- One of two discs in the slip clutch of a robot joint's brake. It turns with the motor shaft and presses a friction lining against the toothed brake ring.
- Shaft: 38.8 mm across with two flats 37.0 mm apart. A 40 mm shoulder, chamfered by 0.2 mm, backs the first disc.
- Linings: 39 mm inside, 54 outside.
- The first disc lies in a standing recess 56 mm across and 1.5 mm deep, its lining face level with the recess's rim.
- A wave spring, 41.5 to 47.5 mm across, presses the stack with 300 N.
- The clutch slips at 4.2 N·m, shared by both discs, from up to 2,020 rpm.
- The disc must slide along the shaft as the linings wear.
- 400 a year.

The disc has to be flat, hard at its bore and thin. Sheet of 301 spring steel brings all three, and laser cutting needs no tool for 400 a year.

It is 54 mm across, as large as the lining, which leaves 1 mm all round in the recess. With 1 mm of thickness, 0.5 mm stay free to the recess's floor.

The bore is 39 mm with two flats 37.2 mm apart. The 0.2 mm of play lets the disc slide along the shaft, and the flats drive it. Each disc passes 2.1 N·m. The force sits at opposite ends of the shaft's 11.7 mm long flats, so 2.1 / 0.0117 gives 180 N at each corner, which soft sheet would let dent. Against the 40 mm shoulder the flats rest on lips up to 1.2 mm wide, and these take the spring's force.

CAD program (CadQuery, mm):

```python
"""Large clutch disc."""

import cadquery as cq

DISC_T, CLUTCH_PLAY = 1, 0.2  # the brake's slip clutch


class JointSize:
    """One size of joint. z runs along its axis from the coupling face to the cap; the side port looks along x."""

    def __init__(self, bearing, encoder_d):
        self.journal_d, self.flats, self.clutch_d = bearing[0] - 1, bearing[0] - 3, encoder_d + 2


LARGE = JointSize(bearing=(40, 52, 7), encoder_d=52)
size = LARGE

bore = (
    cq.Workplane("XY")
    .circle(size.journal_d / 2)
    .extrude(DISC_T)
    .intersect(cq.Workplane("XY").rect(size.journal_d + 1, size.flats + CLUTCH_PLAY).extrude(DISC_T))
)
disc = cq.Workplane("XY").circle(size.clutch_d / 2).extrude(DISC_T).cut(bore)

result = disc
```
